Customers bolt their grippers to this part, the lowest one of a cobot tool changer. Its lower face is the datum, and it has to be a full ISO 9409-1-50-4-M6 face: 63 mm rim, 31.5 H7 recess, four M6 threads on a 50 mm circle at 45, 135, 225 and 315°, and a 6 H7 pin hole on the same circle at 180°.

Above sits an aluminium tool body with a round boss, 57.96 mm across and 5 mm long, under a wider flat face. The boss has four M5 threads, 8.7 deep, on a 50 mm circle at 70, 160, 250 and 340°, and a 4 mm dowel standing out 5 mm at 23 mm radius, 0°. The screws must go in from the tool's side and leave the face flat.

Load: 18 kg and 45 N m. Keep it under 17 mm high. 500 a year.

Two screw patterns share one 50 mm circle, 25 degrees apart. That leaves 3 mm of metal between an M6 thread and the 9.5 mm counterbore of its neighbour, but only 0.9 mm between the pin hole and the counterbore at 160°.

The floor between tool and boss is 10 mm thick. The M6 threads and the pin hole run right through it, and the M5 heads are sunk 5.5 mm, with 4.5 mm left under them. An M5 × 12 then has 7.5 mm in the boss. The 31.5 mm recess is 8 mm deep, so a 2 mm web closes the centre.

Above the floor a 58 mm socket takes the boss. Its rim is 4.8 mm high, 0.2 less than the boss, so the flange seats on the boss alone and can't rock on two faces. The total is 14.8 mm.

It is 6061, turned: tool face, rim and recess in one chucking, so they run true together, then the socket, then the holes.

CAD program (OpenSCAD, mm):

```openscad
// Tool flange.

$fn = 192;

ISO_BOLT_R = 25;
ISO_BOLT_ANGLES = [45, 135, 225, 315];
ISO_PIN_ANGLE = 180;
ISO_PIN_D = 6;
ISO_CENTRE_D = 31.5;
ISO_RIM_D = 63;
SLIP = 0.03;
EDGE = 0.3;
LEAD_IN = 0.5;
POINT = 140;  // carbide drills
CLEAR = 5.5;  // M5
HEAD_BORE = 9.5;
DOWEL_D = 4;
DOWEL_DEPTH = 5;
DOWEL_DRILLED = 6;
SPARE = 0.5;  // room beyond a dowel's free end
REAM_STOCK = 0.2;
BOSS_D = 58;
BOSS_H = 5;
FLANGE_H = 15;
ISO_CENTRE_DEPTH = 8;
FLANGE_GAP = 0.2;  // so that it seats on the boss alone
FLANGE_SCREW_SUNK = 5.5;
FLANGE_SCREW_ANGLES = [70, 160, 250, 340];
FLANGE_DOWEL_R = 23;
FLANGE_DOWEL_ANGLE = 0;
TOOL_SCREW = 6;
FLANGE_FLOOR = FLANGE_H - BOSS_H;

top = FLANGE_H - FLANGE_GAP;
eps = 0.01;

function polar(r, angle) = [r * cos(angle), r * sin(angle)];

// Mouths of holes on a circle, in a face that looks up.
module from_above(r, angles, z) {
    for (a = angles)
        translate([each polar(r, a), z])
            children();
}

module from_below(r, angles, z) {
    for (a = angles)
        translate([each polar(r, a), z])
            rotate([180, 0, 0])
                children();
}

// A hole down from the origin, with a drill's point and a chamfered mouth if asked for.
module hole(d, depth, point = 180, mouth = 0) {
    r = d / 2;
    tip = point < 180 ? r / tan(point / 2) : 0;
    rotate_extrude()
        polygon([
            [0, -depth - tip],
            [r, -depth],
            [r, -mouth],
            [r + mouth + eps, eps],
            [0, eps]
        ]);
}

module reamed(d, depth, drilled) {
    hole(round(d) - REAM_STOCK, drilled, point = POINT);
    hole(d, depth, mouth = EDGE);
}

module blank() {
    r = ISO_RIM_D / 2;
    rotate_extrude()
        polygon([
            [0, 0],
            [r - EDGE, 0],
            [r, EDGE],
            [r, top - LEAD_IN],
            [r - LEAD_IN, top],
            [0, top]
        ]);
}

module flange() {
    difference() {
        blank();
        from_above(0, [0], top)
            hole(BOSS_D, top - FLANGE_FLOOR, mouth = EDGE);
        from_below(0, [0], 0)
            hole(ISO_CENTRE_D, ISO_CENTRE_DEPTH, mouth = EDGE);
        from_below(ISO_BOLT_R, ISO_BOLT_ANGLES, 0)
            hole(TOOL_SCREW, FLANGE_FLOOR + eps);
        from_below(ISO_BOLT_R, [ISO_PIN_ANGLE], 0)
            hole(ISO_PIN_D, FLANGE_FLOOR + eps, mouth = EDGE);
        from_below(ISO_BOLT_R, FLANGE_SCREW_ANGLES, 0) {
            hole(CLEAR, FLANGE_FLOOR + eps);
            hole(HEAD_BORE, FLANGE_SCREW_SUNK);
        }
        from_above(FLANGE_DOWEL_R, [FLANGE_DOWEL_ANGLE], FLANGE_FLOOR)
            reamed(DOWEL_D + SLIP, DOWEL_DEPTH + SPARE, DOWEL_DRILLED + SPARE);
    }
}

flange();
```
